A servo swings a gearbox through ±20° by pushing a pin under it. You're designing the arm between the two.

Measure from the servo's top face, on its output axis. The servo's own moulded horn stays on the spline: a 6 mm hub from 1.8 to 5.3 mm high, with a blade flush with its top, 1.5 mm thick and 3.6 mm wide, its round end centred 5.5 mm out. An M2 screw with a 4 mm head sits on top of that hub and must stay reachable.

The gearbox's steel pin, 2 mm in diameter, hangs down 10 mm from the axis to a height of 6.0, with a 0.2 mm chamfer at its tip; the gearbox itself starts at 8.5. A fixed bracket for the gearbox's pivot, glued on after the arm and its screw are in, covers the servo's axis from a height of 7.2 up. The two axes may be out of line by half a millimetre. Stall torque is 0.2 N·m, and play shows up directly as unsteady flight. We build 200 a year.

The arm must carry 0.2 / 0.010 = 20 N at the pin with almost no play. I sinter it in PA12 and mill only the slot.

Copying the fine spline in printed nylon would be weak, so a pocket takes the servo's own horn from below. Its blade carries the torque, and glue fills the 0.1 mm gap round it. A 4.4 mm hole in the 1 mm roof leaves the screw free.

The slot is 2.02 mm wide, 0.02 mm over the pin, and 3.2 mm long in line with the arm. The pin can shift 0.6 mm either way, which covers the misalignment without binding.

The boss round the slot rises to 8.1 mm, so 1.6 mm of pin bears between the chamfers, with 0.4 mm left under the gearbox. The pin is round and the slot's sides are flat, so at 20 N they touch on a strip only 0.18 mm wide (PA12 with a modulus of 1650 MPa): 20 / (0.18 x 1.6) = 69 MPa on average, 88 MPa at its middle. PA12 yields at 48 MPa, and under such a strip from a peak of about 1.7 x 48 = 82 MPa, so a stall can press a slight mark into the slot and add play. The pin must be 2 mm longer, down to a height of 4.0: it fits the slot as drawn, bears over 3.6 mm and brings the peak down to 59 MPa. A sloping rib, 2 mm thick, ties the boss back to the hub. The slot's top edge is chamfered to lead the pin in.

CAD program (CadQuery, mm):

```python
"""Dihedral horn. Origin on the servo's top face. The slot takes up any offset between the servo and the pivot."""

import cadquery as cq

FRAME_Z = 225
GLUE_GAP = 0.1
LEAD_IN = 0.3
CLOSE_D = 2.02
EYE_D = 4.4
KEEL_Z = -22.5
KEEL = (10, 0)
PITCH_SERVO_Z = 194
SERVO_HORN_D = 6
HORN_Z = (1.8, 5.3)
BLADE_WIDTH = 3.6
BLADE_X = 5.5
HORN_D, HORN_ARM_T, HORN_ROOF, HORN_WIDTH, HORN_FLOAT, HORN_SLOT, HORN_SLOT_R = 8.2, 2, 1, 6.4, 0.4, 3.2, 0.6

HORN_TOP = FRAME_Z + KEEL_Z - PITCH_SERVO_Z - HORN_FLOAT


def post(d, z0, z1, at=(0, 0)):
    return cq.Workplane("XY", origin=(*at, z0)).circle(d / 2).extrude(z1 - z0)


def bar(length, width, z0, z1):
    """An upright rib with round ends, from the origin along x."""
    return cq.Workplane("XY", origin=(length / 2, 0, z0)).slot2D(length + width, width).extrude(z1 - z0)


def web(x0, x1, levels_a, levels_b, thick):
    """An upright wall from x0 to x1, whose lower and upper edges may slope."""
    return (
        cq.Workplane("XZ")
        .polyline([(x0, levels_a[0]), (x1, levels_b[0]), (x1, levels_b[1]), (x0, levels_a[1])])
        .close()
        .extrude(thick / 2, both=True)
    )


def horn_pocket():
    """Takes the servo's horn from below; the blade carries the torque, and glue fills the play."""
    hub = post(SERVO_HORN_D + 2 * GLUE_GAP, 0, HORN_Z[1])
    return hub.union(bar(BLADE_X, BLADE_WIDTH + 2 * GLUE_GAP, 0, HORN_Z[1]))


low, roof = HORN_Z[1] - HORN_ARM_T, HORN_Z[1] + HORN_ROOF

slot = (
    cq.Workplane("XY", origin=(*KEEL, low))
    .rect(HORN_SLOT, CLOSE_D)
    .extrude(HORN_TOP)
    .edges("|Z")
    .fillet(HORN_SLOT_R)
)

horn = (
    post(HORN_D, low, roof)
    .union(bar(KEEL[0], HORN_WIDTH, low, roof))
    .union(post(HORN_WIDTH, roof, HORN_TOP, KEEL))
    .union(web(HORN_D / 2, KEEL[0], (HORN_Z[1], roof), (HORN_Z[1], HORN_TOP), HORN_ARM_T))
    .cut(horn_pocket())
    .cut(post(EYE_D, low, roof))
    .cut(slot)
)

# the slot's upper rim
rim = cq.selectors.BoxSelector(
    (KEEL[0] - HORN_SLOT / 2 - 0.1, -CLOSE_D / 2 - 0.1, HORN_TOP - 0.1),
    (KEEL[0] + HORN_SLOT / 2 + 0.1, CLOSE_D / 2 + 0.1, HORN_TOP + 0.1),
    boundingbox=True,
)
result = horn.edges(rim).chamfer(LEAD_IN)
```
